Two ball bearings, 35 x 55 x 10 mm, carry a slowly turning camera head. Both outer rings sit in one straight 55 mm bore, with 25 mm between their facing sides. Your part keeps those outer rings apart while a cap presses on the stack with about 2 kN.

It must touch nothing that turns. The flat face of each outer ring runs from 48.6 mm across to its rounded edge at 55. Between the inner rings stands another sleeve, 40 mm across and also 25 long, and it turns with the shaft. The part goes into the bore by hand, after the first bearing. It lives in grease, closed off from dust. Quantity: 200 a year.

The length matters most: it has to match the turning sleeve, or tightening the stack would load the balls sideways. I turn the ring from 6061 tube, part it off, and face the second end to 25 mm, within 0.02 mm of the turning sleeve's measured length. Ordinary turning, 0.1 mm either way on each, could leave the two 0.2 mm apart, which is more than the bearings' end play takes up.

The outside is 54.8 mm, 0.2 under the bore, so it drops in by hand. The inside is 50 mm. That keeps it on the outer rings' faces, which begin at 48.6, and 5 mm clear all round of the turning sleeve.

All edges have 0.5 mm chamfers, which help it enter. The ring then bears between 51 and 53.8 mm across, about 230 mm². The cap's 2 kN gives 9 MPa there, so aluminium is enough.

CAD program (build123d, mm):

```python
"""Outer spacer."""

from build123d import *

LEAD_IN = 0.5
PAN_BEARING = (35, 55, 10)
PAN_BEARINGS_AT = (-13, -48)
UP = (Align.CENTER, Align.CENTER, Align.MIN)
PAN_SPACER_L = PAN_BEARINGS_AT[0] - PAN_BEARINGS_AT[1] - PAN_BEARING[2]
inside = 50
outside = PAN_BEARING[1] - 0.2
length = PAN_SPACER_L
edge = LEAD_IN

with BuildPart() as part:
    Cylinder(outside / 2, length, align=UP)
    Cylinder(inside / 2, length, align=UP, mode=Mode.SUBTRACT)
    if edge:
        chamfer(part.edges().filter_by(GeomType.CIRCLE), edge)

result = part.part
```
